Four brackets hold a fruit crate out over the sides of a picking robot. Design one. Datum: middle of its lower end; x outboard, z up, all in mm.

- Below, a foot plate 8 thick with two countersunk M5 holes at x ±8.
- A shelf of 3 mm aluminium sheet butts against the bracket's flat side. Its underside is at z 112, from x 89 to 192.
- A 20 mm square aluminium tube ties the bracket to its partner 357 away. It also butts against the flat side, centred at x 19, z 65, with its faces at 47° to level.
- The screen stand needs everything inboard of x −25. Nothing may pass the crate's end at x 198.

Load: about 30 N at x 135, three times that over bumps. Wet greenhouse, 80 a year.

The load is small: 90 N x 135 mm is 12 N m. Screws and neighbours therefore set the section, not strength. I take 12 mm plate, because the foot's M5 screws go into its edge and need about 3.5 mm of metal on each side. The limb is 30 mm wide throughout, which gives 1,800 mm³ and under 7 MPa, so the softening beside a weld doesn't matter.

The shape follows its neighbours: a short upright, a limb at 47° centred on the tie tube, and a level wing whose lower edge is flush with the shelf's underside. The wing rises 27 mm above the shelf and guards the crate's side. It ends at x 194.

A laser cuts the whole outline from 6061 plate in one pass, with no bends and little waste at 80 a year. Only the two threads are drilled and tapped, 15 mm deep. Shelf and tie are TIG welded to the flat side, and the set is painted.

The part in build123d (millimetres):

```python
"""Rack bracket."""

import math
from functools import cache
from build123d import *

DECK_Z = 345
RAIL_H = 15
RACK_T = 12
RACK_W = 30
RACK_X = 186
RACK_TIP = 380
RACK_KNEE, RACK_SLOPE, WING_Z = 407, 47, 480
FOOT_T = 8
FOOT_SCREW = 8
RACK_Z = DECK_Z + RAIL_H + FOOT_T
PITCH = {2: 0.4, 2.5: 0.45, 3: 0.5, 4: 0.7, 5: 0.8, 6: 1, 8: 1.25}
DOWN = (Align.CENTER, Align.CENTER, Align.MAX)
SIDES = (-1, 1)


def facing(at, z_dir, x_dir=None):
    return Plane(at, x_dir=x_dir, z_dir=z_dir).location


def outline(points, plane=Plane.XY, radius=0):
    with BuildSketch(plane) as sketch:
        with BuildLine():
            Polyline(points, close=True)
        make_face()
        if radius:
            fillet(sketch.vertices(), radius)
    return sketch.sketch


def drilled(d, depth):
    Cylinder(d / 2, depth, align=DOWN, mode=Mode.SUBTRACT)


def tapped(m, depth):
    """A blind thread, drilled two pitches deeper."""
    drilled(m, depth)
    drilled(m - PITCH[m], depth + 2 * PITCH[m])


@cache
def make_rack_bracket():
    """Drawn flat: x from the middle of the robot, y the height above the floor."""
    inner, outer = RACK_X - RACK_W / 2, RACK_X + RACK_W / 2
    wing = outer + (WING_Z - RACK_KNEE) / math.tan(math.radians(RACK_SLOPE))
    knee, elbow = (RACK_W * math.tan(math.radians(a / 2)) for a in (90 - RACK_SLOPE, RACK_SLOPE))
    with BuildPart() as bracket:
        extrude(outline([(inner, RACK_Z), (outer, RACK_Z), (outer, RACK_KNEE), (wing, WING_Z), (RACK_TIP, WING_Z), (RACK_TIP, WING_Z + RACK_W),
                         (wing - elbow, WING_Z + RACK_W), (inner, RACK_KNEE + knee)], radius=1.5), RACK_T / 2, both=True)
        with Locations([facing((RACK_X + s * FOOT_SCREW, RACK_Z, 0), (0, -1, 0)) for s in SIDES]):
            tapped(5, 15)
    return bracket.part


result = make_rack_bracket()
```
